We need 300 axles a year for the tensioning end of a belt axis. The axle doesn't turn. A pulley runs on it on two bearings, 15 mm bore, centred 8.5 mm to each side of the axle's middle, and the belt pulls the pulley with up to 1,500 N.

The axle crosses a window 31 mm wide. Beyond the window, on both sides, its ends slide in a slot 13.2 mm high and 63 mm across in total, with end corners rounded to R6.2. Two M5 screws, 20 mm to each side of the middle, pull it along the slot against the belt. They enter square to the axle and must be able to run right through it. The axle may not roll in its slot, and the bearings have to slide on from the ends.

Each bearing pulls with 750 N, 11.5 mm inside its screw. That bends the axle with 8,600 N·mm, and a 15 mm round has 331 mm³, so the stress is only 26 MPa. The bearings set the diameter, not strength. C45 gives sound M5 threads and a ground surface.

The axle is turned and then ground to 14.99 mm, a sliding fit for the inner rings. It is 52 mm long. Each end has two milled flats, 13 mm apart and 10.6 mm long, which leave 0.1 mm above and below in the slot and stop it rolling. The flats lie within the round, so bearings still pass over them.

The M5 threads go right through the flatted ends, parallel to the flats, in line with the belt's pull. Both ends have 0.5 mm chamfers.

The part in CadQuery (millimetres):

```python
"""Idler axle. About z; the tension screws go through it along x."""

import cadquery as cq

LEAD_IN = 0.5
WINDOW_W = 31
IDLER_BORE = 15
AXLE_D, AXLE_L, AXLE_FLATS, AXLE_PLAY = 14.99, 52, 13, 0.1  # 15 g6; its flats run in the block's slot
TENSION_SPAN = 40
SIDES = (-1, 1)

axle = cq.Workplane("XY").circle(AXLE_D / 2).extrude(AXLE_L / 2, both=True).faces("|Z").edges("%CIRCLE").chamfer(LEAD_IN)

flat_l, flat_deep = (AXLE_L - WINDOW_W) / 2 + AXLE_PLAY, (IDLER_BORE - AXLE_FLATS) / 2
flats = (
    cq.Workplane("YZ")
    .rarray(IDLER_BORE, AXLE_L, 2, 2)
    .rect(2 * flat_deep, 2 * flat_l)
    .extrude(IDLER_BORE / 2, both=True)
)
screw_holes = (
    cq.Workplane("YZ")
    .pushPoints([(0, s * TENSION_SPAN / 2) for s in SIDES])
    .circle(5 / 2)
    .extrude(IDLER_BORE / 2, both=True)
)

result = axle.cut(flats).cut(screw_holes)
```
